- Gives a tracked robot its grip on wet, sloping solar glass, without scratching it.
- It goes on the outside of an endless belt, 120 mm wide. On its wheels the belt's outer face has two straight runs of 690 mm, joined by half circles of 106 mm radius.
- It carries half of a 58 kg robot over one straight run. On a 20-degree slope it must hold up to 158 N along the glass, the brush's drag included.
- It bends round the wheels at up to 67 turns a minute.
- Sun, rain, washing water and grit.
- 200 a year; one mould can be paid for.

Grip on wet glass decides this part. Half of 58 kg presses with 267 N on a 20-degree slope, so 158 N needs a friction of 0.59. I choose a soft chloroprene, Shore A35, which also stands sun and water. The grip must still be proved on wet glass.

The tread is moulded as an endless loop in the belt's own shape, so no joint runs over the glass. A strip is laid round a loose mandrel, and two mould halves close on the straight runs. The cross grooves round the ends are undercut to that opening, but rubber this soft gives way.

It is 6 mm thick. Twenty-six cross grooves, 4 wide and 3 deep, let water out sideways and make the loop bend easily; 3 mm of rubber stays under them. Two grooves along the loop, only 1 mm deep, divide each row into three blocks. The pitch of the rows is 80 mm, so most of the face stays on the glass.

The part in build123d (millimetres):

```python
"""Tread."""

from functools import cache
from math import acos, degrees, pi, sin, tan
from build123d import *

WHEELBASE = 690
TRACK_W = 120
WHEEL_R, BELT_T, TREAD_T = 103, 3, 6
AXLE_Z = WHEEL_R + BELT_T + TREAD_T
TREAD_ROWS, CROSS_GROOVE, LONG_GROOVE = 26, (4, 3), (3, 1)  # grooves: wide, deep


def outline(corners):
    """A face through corners (x, y) or (x, y, radius)."""
    points, arcs = [Vector(*c[:2]) for c in corners], []
    for k, corner in enumerate(corners):
        p = points[k]
        if len(corner) < 3:
            arcs.append([p])
            continue
        back, on = (points[k - 1] - p).normalized(), (points[(k + 1) % len(points)] - p).normalized()
        r, half = corner[2], acos(back.dot(on)) / 2
        arcs.append([p + back * r / tan(half), p + (back + on).normalized() * (r / sin(half) - r), p + on * r / tan(half)])
    edges = []
    for k, arc in enumerate(arcs):
        edges.append(Edge.make_line(arcs[k - 1][-1], arc[0]))
        if len(arc) > 1:
            edges.append(Edge.make_three_point_arc(*arc))
    face = Face(Wire(edges))
    return face if face.normal_at().Z > 0 else outline(corners[::-1])


def round_the_wheels(section):
    """Sweeps a section of (radius, z) along the track's loop, in the open part."""
    face = Plane.XZ * outline(section)
    for turn in (0, 180):
        wheel = Rot(0, 0, turn) * Pos(WHEELBASE / 2, 0, 0)
        revolve(wheel * Rot(0, 0, -90) * face, Axis(wheel.position, (0, 0, 1)), 180)
        extrude(wheel * Rot(0, 0, 90) * face, WHEELBASE, dir=-wheel.position.normalized())


@cache
def make_tread():
    wide, deep = LONG_GROOVE
    z = TRACK_W / 6
    with BuildPart() as tread:
        half = [(WHEEL_R + BELT_T, TRACK_W / 2), (AXLE_Z, TRACK_W / 2), (AXLE_Z, z + wide / 2), (AXLE_Z - deep, z + wide / 4),
                (AXLE_Z - deep, z - wide / 4), (AXLE_Z, z - wide / 2)]
        round_the_wheels(half + [(r, -z) for r, z in half[::-1]])
        pitch, rows = 2 * (WHEELBASE + pi * AXLE_Z) / TREAD_ROWS, []
        for k in range(TREAD_ROWS // 2):
            run = (WHEELBASE % pitch) / 2 + k * pitch
            place = Pos(min(run, WHEELBASE) - WHEELBASE / 2, 0) * Rot(0, 0, -degrees(max(run - WHEELBASE, 0) / AXLE_Z)) * Pos(0, AXLE_Z)
            rows += [place, Rot(0, 0, 180) * place]
        with Locations(*rows):
            Box(CROSS_GROOVE[0], 2 * CROSS_GROOVE[1], TRACK_W, mode=Mode.SUBTRACT)
    return tread.part


result = make_tread()
```
